One of two side plates that join a breaker's body to an excavator arm. Positions are (u, v): u from the body's rear end, v up from the piston's axis.
- Body flank: 50 mm from the middle plane. Round the pins, the plate's inner face must stand at 75 mm.
- Pin bosses: 70 mm spigots at (61, 184) and (105, 389), with a weld foot 79 mm across.
- Studs: 21.9 mm shanks at (152, -77), (449, -61), (449, 61) and (184, 235), under 34 mm washers. They keep both plates in line.
- Keys, 30 x 80 mm, are welded inside at (455, 0) and (336, 0).
- Hose fittings at (212, 86) and (241, 86) need a spanner from the side.
- Nameplate on the outside at (120.5, 295): four 3 mm rivets, 44 x 68 mm apart.
- Feed: 7.5 kN along u at v = 0, which puts about 14 kN on the lower boss.
- Outdoors, 800 a year.

The plate must step out 25 mm between the studs on the body and the lower boss. I cut it from 12 mm S355 by laser and crank it on a press brake, 14 degrees with a 36 mm inside radius.

That crank needs 111 mm of run. Bends parallel to the body would have only 66 mm between the upper front washer and the boss weld, so they slant at 45 degrees, where there is room.

A 168 mm window at (202, 79) lets a spanner reach both hose fittings and saves 2.1 kg. The lower bend crosses it and keeps about 213 mm of metal. There 7.5 kN × 25 mm = 188 N m gives 37 MPa.

The edge runs 41 mm round each pin centre. Boss holes are 70.4 mm, and stud holes are reamed to 22 mm, 0.1 mm over the shanks. Rivet holes are 8 mm deep and stay blind. Paint follows welding.

The part in CadQuery (millimetres):

```python
"""Near plate.

x is u and y is v. z points outward from the middle of the plate's thickness
where it lies on the body, 56 mm from the body's middle plane.
"""

from math import acos, atan2, cos, hypot, pi, radians, sin, tan
import cadquery as cq

BODY = 100
HALF = BODY / 2
PLATE_T, OFFSET, BEND_ANGLE, BEND_R = 12, 25, 14, 36
BEND_SLANT, BEND_AT = 45, -85  # the lower bend's direction, and its distance from the origin
BEND_RUN = OFFSET / tan(radians(BEND_ANGLE))
BOSSES, EAR_R = [(61, 184), (105, 389)], 41
CORNERS = [((86, -101), 12), ((492, -90), 18), ((492, 82), 40)]
WINDOW, WINDOW_D = (202, 79), 168
BOSS_D = 70
BOSS_HOLE = BOSS_D + 0.4
STUD_HOLE = 22
STUD_V = HALF + STUD_HOLE / 2  # the front studs hold the body, 100 mm high there, between their shanks
BODY_STUDS, HITCH_STUD = [(152, -77), (449, -STUD_V), (449, STUD_V)], (184, 235)
LABEL = (120.5, 295)
RIVET_D = 3
RIVET_L = 8
RIVETS = [(a * 22, b * 34) for a in (-1, 1) for b in (-1, 1)]

DRILL_POINT = 140


def plate_outline():
    """The plate as seen from the side, with its window."""
    def on_ear(centre, angle):
        return centre[0] + EAR_R * cos(angle), centre[1] + EAR_R * sin(angle)

    def touch(point, centre, hand):
        dx, dy = point[0] - centre[0], point[1] - centre[1]
        return on_ear(centre, atan2(dy, dx) + hand * acos(EAR_R / hypot(dx, dy)))

    low, high = BOSSES
    out = atan2(high[1] - low[1], high[0] - low[0]) + pi / 2
    first, last = touch(CORNERS[0][0], low, -1), touch(CORNERS[-1][0], high, 1)
    outline = cq.Workplane("XY", origin=(0, 0, -2 * OFFSET)).moveTo(*first)
    for corner, _ in CORNERS:
        outline = outline.lineTo(*corner)
    outline = (
        outline.lineTo(*last)
        .tangentArcPoint(on_ear(high, out), relative=False)
        .lineTo(*on_ear(low, out))
        .tangentArcPoint(first, relative=False)
        .close()
        .moveTo(*WINDOW)
        .circle(WINDOW_D / 2)
        .extrude(4 * OFFSET)
    )
    for corner, r in CORNERS:
        outline = outline.edges(cq.selectors.NearestToPointSelector((*corner, 0))).fillet(r)
    return outline


# the space under the plate's middle surface
slant, bend = radians(BEND_SLANT), radians(BEND_ANGLE)
across = cq.Plane(
    origin=(-600 * cos(slant), -600 * sin(slant), 0),
    xDir=(-sin(slant), cos(slant), 0),
    normal=(cos(slant), sin(slant), 0),
)
trim = (BEND_R + PLATE_T / 2) * tan(bend / 2)
bend_end = BEND_AT + BEND_RUN
crank = (
    cq.Workplane(across)
    .moveTo(-600, 0)
    .lineTo(BEND_AT - trim, 0)
    .tangentArcPoint((BEND_AT + trim * cos(bend), trim * sin(bend)), relative=False)
    .lineTo(bend_end - trim * cos(bend), OFFSET - trim * sin(bend))
    .tangentArcPoint((bend_end + trim, OFFSET), relative=False)
    .lineTo(600, OFFSET)
    .lineTo(600, -OFFSET)
    .lineTo(-600, -OFFSET)
    .close()
    .extrude(1200)
)

# the middle surface, thickened square to itself on both sides
middle = plate_outline().intersect(crank).faces().filter(lambda f: f.normalAt().z > 0.1).vals()
layers = [face.thicken(t) for face in middle for t in (PLATE_T / 2, -PLATE_T / 2)]
plate = cq.Workplane(obj=layers[0].fuse(*layers[1:]).clean())

below = cq.Workplane("XY", origin=(0, 0, -2 * OFFSET))
plate = plate.cut(below.pushPoints(BOSSES).circle(BOSS_HOLE / 2).extrude(4 * OFFSET))
plate = plate.cut(below.pushPoints([*BODY_STUDS, HITCH_STUD]).circle(STUD_HOLE / 2).extrude(4 * OFFSET))

rivet_hole = (
    cq.Workplane("XZ")
    .moveTo(0, 0)
    .lineTo(RIVET_D / 2, 0)
    .lineTo(RIVET_D / 2, -RIVET_L)
    .lineTo(0, -RIVET_L - RIVET_D / 2 / tan(radians(DRILL_POINT / 2)))
    .close()
    .revolve(360, (0, 0, 0), (0, 1, 0))
)
for u, v in RIVETS:
    plate = plate.cut(rivet_hole.translate((LABEL[0] + u, LABEL[1] + v, OFFSET + PLATE_T / 2)))

result = plate
```
